Please design the inner half of a knee brace's thigh cuff: 20 a year, each for one scanned leg. Measure x up the thigh from the knee axis; the halves meet on the leg's middle plane.

The cuff runs from x 97 to 256. Its full bore is an oval of 190 x 141 mm (arcs of 57 and 117.2 radius), centred 6 behind the axis. The other half has pockets at front and rear, at x 109 and 241.5. They are 15.6 long, open to the bore and 2.7 deep into the wall, straight for 12.3, then narrowing to 8.6 x 1.5 at 16.3. The halves must stay in line with the seam 8 open.

A hinge arm butts on the knee-end rim. Its two M3 screws project 8 mm along x, 68.5 either side of the cuff's centre and 51.1 from the middle plane. It brings 5 N m. Straps 25 wide pass round at x 114.5 and 239. Indoor use, next to skin.

Each leg differs, so I print the shell in PLA, standing on its knee-end rim; it then needs support only in the openings and under the tongues. The wall is 5 mm.

Four tongues of 15 x 2.2 enter the pockets with 0.3 play. They are parallel for 12 mm, so 4 mm still guide with the seam 8 open. Beyond that they taper to 8 x 1 at 16 mm, which finds the pocket on closing.

The arm's 5 N m pulls on one screw with 5,000 / 137 = 36 N. Threads in plastic would wear, so each screw takes a square nut in a slot 5.4 mm behind the rim, where the knee-end strap covers it. Round each screw the wall swells smoothly by 0.8 toward the leg, so that the nut lies below the surface.

Front and rear windows 106 long, vents and six slots save weight. The straps cover the slots, so only the windows and vents let air in. The edges of all three are rounded by 1.2, and the rims facing the skin are chamfered by 0.8.

The part in build123d (millimetres):

```python
"""Inner thigh shell."""

import math
from build123d import *

WALL = 5
EDGE = 1.2
BREAK = 0.8
THIGH_FROM, THIGH_TO = 97, 256
THIGH_Y = 6  # the thigh's middle lies behind the knee axis
THIGH_A, THIGH_B, THIGH_END_R = 100, 75.5, 62
THIGH_END_Y = THIGH_A - THIGH_END_R
CROWN_R = (THIGH_END_Y**2 + THIGH_B**2 - THIGH_END_R**2) / (2 * (THIGH_B - THIGH_END_R))
CROWN_Z = THIGH_B - CROWN_R
THIGH_WINDOW = (174, 53, 54.5, 65)  # middle, half length, half height, and the depth at which that height holds
THIGH_SLOTS = [(x, a) for x in (114, 239) for a in (-26, 26)] + [(114, 0), (239, 6)]  # place along the leg, angle round the crown
THIGH_SLOT = (22, 9)
THIGH_VENTS = [  # angle round the crown, outline
    (-17, [(148, -13), (153, -9), (162, -7), (173, -2), (184, -3), (193, 4), (200, 9), (206, 15), (216, 14), (226, 10), (234, 13), (241, 14), (243, 10), (237, 5), (229, 2), (218, 4), (208, 2), (200, -5), (191, -12), (182, -12), (171, -10), (161, -15), (152, -17)]),
    (0, [(172, -15), (179, -23), (188, -24), (195, -16), (200, -6), (208, 3), (211, 13), (202, 18), (191, 11), (180, 2)]),
    (0, [(136, -22), (147, -24), (156, -12), (158, 2), (167, 14), (162, 23), (150, 18), (144, 3), (136, -9)]),
    (17, [(140, 8), (152, 2), (168, 3), (182, -5), (197, -4), (212, 0), (220, 8), (210, 12), (196, 7), (184, 8), (168, 14), (152, 13)]),
]
TONGUE_H, TONGUE_GUIDE, TONGUE_ROOT, TONGUE_TIP = 16, 12, (15, 2.2), (8, 1)  # height, its parallel part, length and thickness at root and tip
TONGUE_SET = 0.2
THIGH_SEAMS = [(x, THIGH_Y + s * (THIGH_A - WALL)) for x in (109, 241.5) for s in (-1, 1)]
FORK_GRIP = 8  # under the heads of the fork screws
FORK_SCREW_L = 16
BOLT_HOLE = 3.3
SCREW_DEPTH = 2.8  # of a fork screw's axis under the cuff's outside
THIGH_SCREW_ANGLE = 35
SQUARE_NUT, SQUARE_NUT_T, SQUARE_NUT_AT, NUT_PLAY = 5.5, 1.8, 5.4, 0.2
RIM_SWELL = (0.5, 2.5, 10)  # its middle lies so far inside the screw's axis; half thickness, half width
SHELL_SWELL = [(0, *RIM_SWELL), (9, *RIM_SWELL), (22, 0.5, 1.2, 5)]
TOP = (Align.CENTER, Align.CENTER, Align.MAX)


def on_crown(x, angle, depth=0):
    """A place on the thigh cuff's crown: x along the leg, z out of the wall."""
    return Pos(x, THIGH_Y, CROWN_Z) * Rot(-angle, 0, 0) * Pos(0, 0, CROWN_R - depth)


ALONG = Rot(0, -90, 0)  # turns a screw so that its shank points away from the knee
THIGH_SCREWS = [on_crown(THIGH_FROM, s * THIGH_SCREW_ANGLE, SCREW_DEPTH) for s in (-1, 1)]


def thigh_half(inset):
    """Half of the thigh's section at the knee-end rim, inset from the outside."""
    turn = math.degrees(math.atan2(-CROWN_Z, THIGH_END_Y))
    with BuildSketch(Plane.YZ.offset(THIGH_FROM)) as sketch:
        with BuildLine():
            rear = CenterArc((THIGH_Y + THIGH_END_Y, 0), THIGH_END_R - inset, 0, turn)
            CenterArc((THIGH_Y, CROWN_Z), CROWN_R - inset, turn, 180 - 2 * turn)
            front = CenterArc((THIGH_Y - THIGH_END_Y, 0), THIGH_END_R - inset, 180 - turn, turn)
            Line(front @ 1, rear @ 0)
        make_face()
    return sketch.sketch


def window(size, y, way, apex):
    """The cutter of a front or rear window; it flares, so that the edge stands nearly square to the wall."""
    x, length, height, depth = size
    with BuildPart() as cutter:
        for out in (depth - 20, depth + 40):
            with BuildSketch(Plane.XZ.offset(-y - way * out)):
                with Locations((x, 0)):
                    Ellipse(length, height * (out + apex) / (depth + apex))
        loft(ruled=True)
    return cutter.part


def vent(place, outline):
    with BuildPart() as cutter:
        with BuildSketch(Plane(place)):
            with BuildLine():
                Spline(outline, periodic=True)
            make_face()
        extrude(amount=12, both=True)
    return cutter.part


def slot(place, length, width, corner=0):
    with BuildPart() as cutter:
        with BuildSketch(Plane(place * Pos(0, 0, 2))):
            if corner:
                RectangleRounded(length, width, corner)
            else:
                SlotOverall(length, width)
        extrude(amount=-10)
    return cutter.part


def soften(part, start, end):
    """Rounds the edges where windows, vents and slots meet the inside and the outside of a plain shell."""
    skins = [f for f in part.faces() if f.geom_type in (GeomType.CYLINDER, GeomType.REVOLUTION) and f.bounding_box().size.X > 20 and f.area > 250]
    edges = [e for f in skins for e in f.edges()]
    edges = [e for e in edges if edges.count(e) == 1 and e.center().Z > 0.1 and start + 0.1 < e.center().X < end - 0.1]
    return part.fillet(EDGE, edges)


def swells(places, sections):
    """Low, round swells of the wall at the fork screws."""
    with BuildPart() as pads:
        for place in places:
            for x, inward, *half in sections:
                with BuildSketch(Plane(place * Pos(x, 0, -inward) * Rot(0, 90, 0))):
                    Ellipse(*half)
            loft(ruled=True)
    return pads.part


def rim_nuts(places):
    add(swells(places, SHELL_SWELL))
    with Locations(*[p * ALONG for p in places]):
        Cylinder(BOLT_HOLE / 2, FORK_SCREW_L - FORK_GRIP + 1, align=TOP, mode=Mode.SUBTRACT)
        with Locations((0, 0, -SQUARE_NUT_AT)):
            Box(2 * WALL, SQUARE_NUT + NUT_PLAY, SQUARE_NUT_T + NUT_PLAY, align=TOP, mode=Mode.SUBTRACT)


def tongues(seams, play=0):
    """The tongues, or with play the pockets that take them, which are open toward the leg."""
    inward = 3 if play else 0
    with BuildPart() as wedges:
        for x, y in seams:
            for z, (length, thick) in ((-2, TONGUE_ROOT), (TONGUE_GUIDE + play, TONGUE_ROOT), (TONGUE_H + play, TONGUE_TIP)):
                with BuildSketch(Plane.XY.offset(z)):
                    with Locations((x, y + math.copysign(1, y) * (TONGUE_SET + (thick + play - inward) / 2))):
                        Rectangle(length + 2 * play, thick + play + inward)
            loft(ruled=True)
    return wedges.part


def thigh_shell(cutters=()):
    with BuildPart() as shell:
        extrude(thigh_half(0), THIGH_TO - THIGH_FROM, dir=(1, 0, 0))
        extrude(thigh_half(WALL), THIGH_TO - THIGH_FROM, dir=(1, 0, 0), mode=Mode.SUBTRACT)
        add([window(THIGH_WINDOW, THIGH_Y, way, 40) for way in (-1, 1)] + list(cutters), mode=Mode.SUBTRACT)
        add(soften(shell.part, THIGH_FROM, THIGH_TO), mode=Mode.REPLACE)
        rims = [e for k in (0, -1) for e in shell.faces().sort_by(Axis.X)[k].edges().filter_by(GeomType.CIRCLE)]
        chamfer([e for e in rims if min(abs(e.radius - (r - WALL)) for r in (THIGH_END_R, CROWN_R)) < 0.1], BREAK)
        with BuildSketch(Plane.YZ.offset(THIGH_FROM)):
            with Locations(*[(THIGH_Y + s * (THIGH_A - WALL), 0) for s in (-1, 1)]):
                RegularPolygon(BREAK, 4)
        extrude(amount=THIGH_TO - THIGH_FROM, mode=Mode.SUBTRACT)
    return shell.part


with BuildPart() as shell:
    add(thigh_shell([vent(on_crown(0, a), outline) for a, outline in THIGH_VENTS] + [slot(on_crown(x, a), *THIGH_SLOT) for x, a in THIGH_SLOTS]))
    rim_nuts(THIGH_SCREWS)
    mirror(about=Plane.XY, mode=Mode.REPLACE)
    add(tongues(THIGH_SEAMS))

result = shell.part
```
